To set a robot's elbow to zero, a fitter lines up an edge on the upper arm with the end of a scale on the elbow; this part provides that edge. Sideways positions are from the arm's middle plane and the others from the elbow axis. The part sits on the front of the upper arm's left cheek, in a milled slot 53 mm ahead of the axis. The slot is 12 mm high, centred 5.5 mm above the axis, and runs from 46 to 72 mm sideways, with M3 threads at 53 and 68 mm. The scale turns past with its face at 43.5 mm and covers radii of 49.5 to 60.5 mm. At zero its upper end is level with the axis. There is no load, and 300 are needed a year.

The working feature is one straight edge level with the elbow axis. A plain bar gives it: 11 mm high and centred 5.5 mm above the axis, so its lower edge meets the end of the scale at zero.

It is 6 mm thick. From the slot's floor it reaches 59 mm from the axis, across more than half of the scale's band, so the two edges can be compared directly. It is 25.5 mm long and starts at 46.5 mm, which leaves 3 mm to the turning scale.

I cut it by laser from aluminium plate. The slot is 1 mm higher than the block and the two 3.4 mm holes have 0.4 mm of play, so the fitter can shift the edge by 0.2 mm either way before tightening.

CAD program (CadQuery, mm):

```python
"""Zero block, drawn flat: x is sideways from the arm's middle plane, y is height, with the elbow axis (J3) at y = 390, and z = 0 lies on the slot's floor."""

import cadquery as cq

UPPER_ARM = 390
CLEAR = {3: 3.4, 4: 4.5, 5: 5.5, 6: 6.6, 10: 11}
FORK = 46
SEAM = 72
ZERO_BLOCK, ZERO_BLOCK_SCREWS = (11, 6), (53, 68)
ZERO_BLOCK_Z = UPPER_ARM + ZERO_BLOCK[0] / 2  # at J3's zero its lower edge is flush with the upper end of the scale

wide, thick = ZERO_BLOCK
left = FORK + 0.5

result = (
    cq.Workplane("XY")
    .center((left + SEAM) / 2, ZERO_BLOCK_Z)
    .rect(SEAM - left, wide)
    .extrude(thick)
    .edges("|Z")
    .fillet(2)
    .cut(
        cq.Workplane("XY")
        .pushPoints([(y, ZERO_BLOCK_Z) for y in ZERO_BLOCK_SCREWS])
        .circle(CLEAR[3] / 2)
        .extrude(thick)
    )
)
```
